Front half of the housing on a truck's tiller head. Sizes in mm, from the column's centre and the housing's lower edge (z = 0).

1. The rear half meets it in the column's mid-plane. The column, 80 × 40, enters from below.
2. A handle plate's front face is 17 ahead. M4 × 25 screws come through it from behind at ±27, z = 28 and 146, and reach 25 ahead.
3. A throttle shaft crosses at z = 188 in bushes of 16 outside diameter. A 5 mm peg on each thumb wheel, 17 below the shaft, must stop after swinging 40° forward; the rear half stops it behind.
4. A safety button slides on a central post above. The post stands at z = 215 on a 10 × 2 spigot, with an M5 screw from below. The button's rim is at z = 241 and must stop after 3, under 200 N.
5. An M12 switch stands at z = 215, 22 right and 8 behind.
6. A 16 mm horn button sits in thumb reach.
7. Grips begin 44.4 from the centre. Each has a 12 mm thick metal tongue that passes through the housing's side and lies on the handle plate's back, from z = 45 to 125 and from 5 ahead to 7 behind.

Indoor use; 100 a year.

So many seats in one small housing would need a costly mould with slides. At 100 a year I print it in PA12 powder, with 3 mm walls and a width of 88 mm, just inside the grips.

- **Fixing:** four 12 mm posts reach back to the handle plate. Each has a 5 mm hole, 11 mm deep, for a melted-in M4 insert.
- **Throttle:** thick bosses hold half of each bush; the rear half closes them. An arc-shaped groove, 6 mm wide on the 17 mm radius, takes each peg, and its front end stops the wheel at 40°.
- **Button:** a 9 mm shelf at z = 215 carries post and switch. It reaches back past the mid-plane, since the switch is 8 mm behind it. The post's spigot has its own seat, and its screw head is partly sunk from below.
- **Button stop:** the neck ends at z = 238, 3 mm under the button's rim. On about 70 × 3 mm of wall, 200 N makes 1 MPa.
- **Horn:** a 16.4 mm hole in the sloping ledge before the neck.

The part in CadQuery (millimetres):

```python
"""Front shell."""

from math import cos, degrees, radians, sin
import cadquery as cq

SIDES = (-1, 1)
DOWN = (0, 0, -1)
CLEAR = {3: 3.4, 4: 4.5, 5: 5.5, 6: 6.6, 8: 9, 10: 11}


def both(*spots):
    """The spots of the right side, and before them those of the left."""
    return [(s * x, y) for s in SIDES for x, y in spots]


COLUMN = (80, 40, 3)
STEM_T = 12
STEM_FRONT = COLUMN[2] - COLUMN[1] / 2
STEM_BACK = STEM_FRONT + STEM_T
HEAD_WALL = 3
LEDGE_T = 9
HEAD_W, HEAD_FRONT, HEAD_BACK, HEAD_LEDGE = 88, -54, 26, (168, 182)
NECK_W, NECK_FRONT, NECK_TOP, NECK_SEAM, NECK_CHEEK = 78, -27, 238, 213, 254
THROTTLE_Z = 188
THROTTLE_SWING = 40
THROTTLE_BOSS = (44, 34.5)  # diameter, inner face
THROTTLE_BUSH = (14, 16, 22, 1, 8)  # bore, outside, flange, flange thickness, length
PEG_D, PEG_R, PEG_L, PEG_PLAY = 5, 17, 4.5, 0.5  # the throttle's stop pegs
TONGUE = (12, 45, 125)  # inner edge, from, to
CORE_T = 12
SHELL_SCREWS = both((27, 28), (27, 146))
BELLY_SHELF = 215
BELLY_SHELF_T = 9
BELLY_SWITCH = (22, 8)
BELLY_SPIGOT = (10, 2)
POST_SCREW_Z = BELLY_SHELF - BELLY_SHELF_T + 1.5


def hole(spot, d, depth, top):
    """The tool for a round hole straight down from a height."""
    return cq.Workplane("XY", origin=(*spot, top)).circle(d / 2).extrude(-depth)


def block(x, y, z):
    """A box between two values on each axis."""
    return cq.Workplane("XY", origin=(x[0], y[0], z[0])).box(x[1] - x[0], y[1] - y[0], z[1] - z[0], centered=False)


LEDGE = cq.Plane(
    origin=(0, (HEAD_FRONT + NECK_FRONT) / 2, sum(HEAD_LEDGE) / 2),
    xDir=(1, 0, 0),
    normal=(0, HEAD_LEDGE[0] - HEAD_LEDGE[1], NECK_FRONT - HEAD_FRONT),
)


def head_form(inset, ledge_inset):
    """The head's housing, or with an inset the room in it."""
    front, back, top = HEAD_FRONT + inset, HEAD_BACK - inset, NECK_TOP + inset
    half_head, half_neck = HEAD_W / 2 - inset, NECK_W / 2 - inset
    corners = [
        (back + 1, inset),
        (back + 1, HEAD_LEDGE[1] - ledge_inset),
        (NECK_FRONT, HEAD_LEDGE[1] - ledge_inset),
        (HEAD_FRONT, HEAD_LEDGE[0] - ledge_inset),
        (HEAD_FRONT - 1, HEAD_LEDGE[0] - ledge_inset),
        (front - 1, inset),
        (back + 1, inset),
    ]
    profile = (
        cq.Sketch()
        .polygon(corners)
        .vertices(cq.selectors.NearestToPointSelector((front - 1, inset, 0)))
        .fillet(26 - inset)
        .reset()
    )
    side_view = cq.Workplane("YZ", origin=(-HEAD_W, 0, 0)).placeSketch(profile).extrude(2 * HEAD_W)
    head = block((-half_head, half_head), (front, back), (0, top)).edges("|Z").fillet(7 - inset)
    neck = (
        block((-half_neck, half_neck), (NECK_FRONT + inset, back), (HEAD_LEDGE[0] - 20, top))
        .edges("|Z")
        .fillet(7 - inset)
    )
    return head.intersect(side_view).union(neck)


def peg_slot(plane, sweep):
    """The arc a stop peg runs in, round the plane's origin."""
    r = PEG_D / 2 + PEG_PLAY
    a = radians(sweep)
    outer, inner = PEG_R + r, PEG_R - r
    return (
        cq.Workplane(plane)
        .moveTo(outer * cos(a), -outer * sin(a))
        .threePointArc((outer, 0), (outer * cos(a), outer * sin(a)))
        .threePointArc(
            (PEG_R * cos(a) - r * sin(a), PEG_R * sin(a) + r * cos(a)),
            (inner * cos(a), inner * sin(a)),
        )
        .threePointArc((inner, 0), (inner * cos(a), -inner * sin(a)))
        .threePointArc(
            (PEG_R * cos(a) - r * sin(a), -PEG_R * sin(a) - r * cos(a)),
            (outer * cos(a), -outer * sin(a)),
        )
        .close()
        .extrude(-PEG_L)
    )


def head_shell():
    """The two halves shut on the throttle's bushes, and the ends of an arc in each boss stop its pegs."""
    _, bush_d, flange_d, flange_t, bush_l = THROTTLE_BUSH
    side = HEAD_W / 2
    sweep = THROTTLE_SWING - degrees(PEG_PLAY / PEG_R)
    part = head_form(0, 0).cut(head_form(HEAD_WALL, LEDGE_T))

    seam, seam_x = (NECK_SEAM, NECK_SEAM + 1.2), NECK_W / 2 - 0.8
    seam_core = block((-seam_x, seam_x), (NECK_FRONT + 0.8, HEAD_BACK - 0.8), seam).edges("|Z").fillet(6.2)
    part = part.cut(block((-side, side), (NECK_FRONT - 1, HEAD_BACK + 1), seam).cut(seam_core))

    for s in SIDES:
        cheek_x = s * (NECK_W - HEAD_WALL) / 2
        cheek = (
            block(
                (cheek_x - HEAD_WALL / 2, cheek_x + HEAD_WALL / 2),
                (NECK_FRONT + 7, HEAD_BACK - 7),
                (NECK_TOP, NECK_CHEEK),
            )
            .edges("|X and >Z")
            .fillet(12)
        )
        face = cq.Plane(origin=(s * side, 0, THROTTLE_Z), xDir=DOWN, normal=(s, 0, 0))
        boss = cq.Workplane(face).circle(THROTTLE_BOSS[0] / 2).extrude(THROTTLE_BOSS[1] - side)
        flange = (
            cq.Workplane(face)
            .workplane(offset=flange_t + 0.1 - bush_l)
            .circle((flange_d + 0.4) / 2)
            .extrude(-(flange_t + 0.2))
        )
        part = part.union(cheek).union(boss).cut(peg_slot(face, sweep)).cut(flange)

    bore = cq.Workplane("YZ", origin=(-HEAD_W, 0, THROTTLE_Z)).circle(bush_d / 2).extrude(2 * HEAD_W)
    column = cq.Workplane("XY").box(COLUMN[0] + 1, COLUMN[1] + 1, 4 * HEAD_WALL)
    tongue = block(
        (-HEAD_W, HEAD_W),
        (STEM_BACK - 0.5, STEM_BACK + CORE_T + 0.5),
        (TONGUE[1] - 0.5, TONGUE[2] + 0.5),
    )
    return part.cut(bore).cut(column).cut(tongue)


inner, shelf = NECK_W / 2 - HEAD_WALL, (BELLY_SHELF - BELLY_SHELF_T, BELLY_SHELF)

# the front half
part = head_shell().cut(block((-HEAD_W, HEAD_W), (0, HEAD_BACK + 1), (-1, NECK_CHEEK + 1)))

# screw posts
stem_face = cq.Plane.named("XZ", origin=(0, STEM_FRONT, 0))
posts = cq.Workplane(stem_face).pushPoints(SHELL_SCREWS).circle(6).extrude(STEM_FRONT - HEAD_FRONT - 2)
pilots = cq.Workplane(stem_face).pushPoints(SHELL_SCREWS).circle(5 / 2).extrude(11)
part = part.union(posts).cut(pilots)

# belly shelf
part = part.union(block((-inner - 1, inner + 1), (NECK_FRONT + 2, 0), shelf))
part = part.union(block((0.5 - THROTTLE_BOSS[1], THROTTLE_BOSS[1] - 0.5), (0, HEAD_BACK - 6), shelf))
for d, depth, top in (
    (BELLY_SPIGOT[0] + 0.3, BELLY_SPIGOT[1] + 0.3, BELLY_SHELF),
    (CLEAR[5], BELLY_SHELF_T, BELLY_SHELF),
    (10.5, POST_SCREW_Z - shelf[0], POST_SCREW_Z),
):
    part = part.cut(hole((0, 0), d, depth, top))
part = part.cut(hole(BELLY_SWITCH, 12.4, BELLY_SHELF_T, BELLY_SHELF))
part = part.cut(hole(BELLY_SWITCH, 18, 2.5, shelf[0] + 2.5))

# hole in the sloping ledge
part = part.cut(cq.Workplane(LEDGE).circle(16.4 / 2).extrude(-14))

result = part
```
